Mount a satellite receiver on one arm of a quadcopter, facing up, removable without tools. Distances run from the craft's centre along the arm.

- Receiver: 18 mm square, body 5 mm high with a 4.4 mm antenna on top, 5.5 g in all. Its lead leaves toward the centre.
- Arm: 6 mm thick, edges square below. Its width falls evenly from 14.8 mm at 36.5 to 10 mm at 110, then grows to 21.2 mm at 125, with the corner at 110 rounded to 25 mm radius.
- Three motor wires lie along the middle of the top face, 6.2 mm wide and 2.9 mm high at most. They must not be pinched.
- Free length: 92 to 118 mm. Propeller blades pass 19.5 mm above the arm's top face.
- Load: 0.5 N at full thrust, with constant vibration.
- 200 a year.

The wires occupy the middle of the arm, so the holder stands on its edges. I print it in PA12, which bends enough for snap hooks and needs no mould at this number.

Two pairs of legs straddle the wires and carry the tray 3 mm above the arm, leaving a passage 8 mm wide. The legs follow the arm's own outline. One pair sits on the taper, the other on the flare beyond the narrowest point, so once fitted the tray cannot slide either way. Legs cut to the bare outline would leave no play for the print, which varies by some 0.2 mm. Too tight, the tray does not go down onto the arm; 0.1 mm loose on each side, it can slip 3 mm toward the centre, as the taper is only 1 in 30 a side. So the pair on the taper has 0.3 mm more on each face toward the arm's sides, which leaves something to file even on a print 0.2 mm loose. These two faces are filed evenly, until the tray just goes down with the other pair touching the flare.

Between them a pair of springy clips, 9 mm wide and 1.3 mm thick, reaches under the arm. Their hooks have sloped faces set 0.25 mm into the arm's lower edges. They keep pulling the tray down and take up play that vibration would turn into rattle.

The tray is 23 x 22 x 8 mm with an 18.4 mm square pocket. A 5 mm notch faces the centre for the lead. The receiver is glued in, and comes off the arm together with the tray. With the receiver in, the top stays over 4 mm below the blades.

The model, in OpenSCAD:

```openscad
// GPS holder. A tray on two pairs of legs that fit the arm's taper and straddle its wires; a springy pair between them hooks under the arm and pulls the tray down.
// x runs along the arm from the craft's centre; z = 0 is the arm's underside.

$fn = 96;
eps = 0.01;

ARM_T = 6;
Z_ARM = 10;  // height of the arm's underside above the ground
MOTOR_R = 134;
OUTER_SCREW_R = 36.5;
ROOT_HALF = 7.4;
NECK_R = 110;
NECK_HALF = 5;
NECK_FILLET = 25;
HEAD_HALF = 10.6;
HEAD_FROM = -9;  // from the motor axis
PRINT_PLAY = 0.2;
PRINT_WALL = 1.3;
GPS_R = 104;
GPS_BOX = [23, 22, 8];
GPS_Z = Z_ARM + 9;
GPS_SIDE = 18;
GPS_FLOOR = 2.5;
GPS_LEG_X = 10.1;
GPS_LEG_W = 2.8;
GPS_CLIP_W = 9;
GPS_HOOK = 0.8;
GPS_PRELOAD = 0.25;  // the hooks' slopes press on the arm's lower edges
GPS_FILING = 0.3;  // extra on the taper pair's faces toward the arm's sides, to be filed to fit

function arm_half_width(r) =
    ROOT_HALF + (NECK_HALF - ROOT_HALF) * (r - OUTER_SCREW_R) / (NECK_R - OUTER_SCREW_R);

length = GPS_BOX[0];
width = GPS_BOX[1];
height = GPS_BOX[2];
floor = GPS_Z - Z_ARM;
half = arm_half_width(GPS_R);
inner = half + PRINT_PLAY;
tip = half - GPS_HOOK + PRINT_PLAY;
slope_top = PRINT_PLAY + GPS_PRELOAD;

// The arm from its outer screw to its head, each side moved in by filing.
module arm_outline(filing = 0) {
    side = [
        [OUTER_SCREW_R, ROOT_HALF - filing],
        [NECK_R, NECK_HALF - filing],
        [MOTOR_R + HEAD_FROM, HEAD_HALF - filing]
    ];
    offset(r = -NECK_FILLET, $fn = 360)
        offset(delta = NECK_FILLET)
            polygon(concat(side, [for (i = [2:-1:0]) [side[i][0], -side[i][1]]]));
}

// A (y, z) profile on both sides of the arm, w thick along x and centred on x.
module pair(profile, x, w) {
    translate([x, 0, 0])
        rotate([90, 0, 90])
            linear_extrude(w, center = true)
                for (side = [-1, 1])
                    polygon([for (p = profile) [side * p[0], p[1]]]);
}

module legs(x, outer, filing = 0) {
    difference() {
        pair([
            [NECK_HALF - 1, floor + eps],
            [NECK_HALF - 1, 1],
            [outer, 1],
            [width / 2 - 1, ARM_T],
            [width / 2 - 1, floor + eps]
        ], x, GPS_LEG_W);
        linear_extrude(ARM_T)
            arm_outline(filing);
    }
}

module clips() {
    pair([
        [inner, floor + eps],
        [inner, slope_top],
        [tip, slope_top - GPS_HOOK],
        [tip, -0.7],
        [inner + 0.2, -2.2],
        [inner + PRINT_WALL, -2.2],
        [inner + PRINT_WALL, floor + eps]
    ], GPS_R, GPS_CLIP_W);
}

module tray() {
    pocket = GPS_SIDE + 2 * PRINT_PLAY;
    translate([GPS_R, 0, floor])
        difference() {
            linear_extrude(height)
                offset(r = 1)
                    offset(delta = -1)
                        square([length, width], center = true);
            translate([-pocket / 2, -pocket / 2, GPS_FLOOR])
                cube([pocket, pocket, height]);
            translate([-length * 3 / 4, -5 / 2, GPS_FLOOR + 1])
                cube([length / 2, 5, height]);
        }
}

union() {
    legs(GPS_R - GPS_LEG_X, half + PRINT_WALL + 0.4, GPS_FILING);
    legs(GPS_R + GPS_LEG_X, half + 2 + PRINT_WALL + 0.4);
    clips();
    tray();
}
```
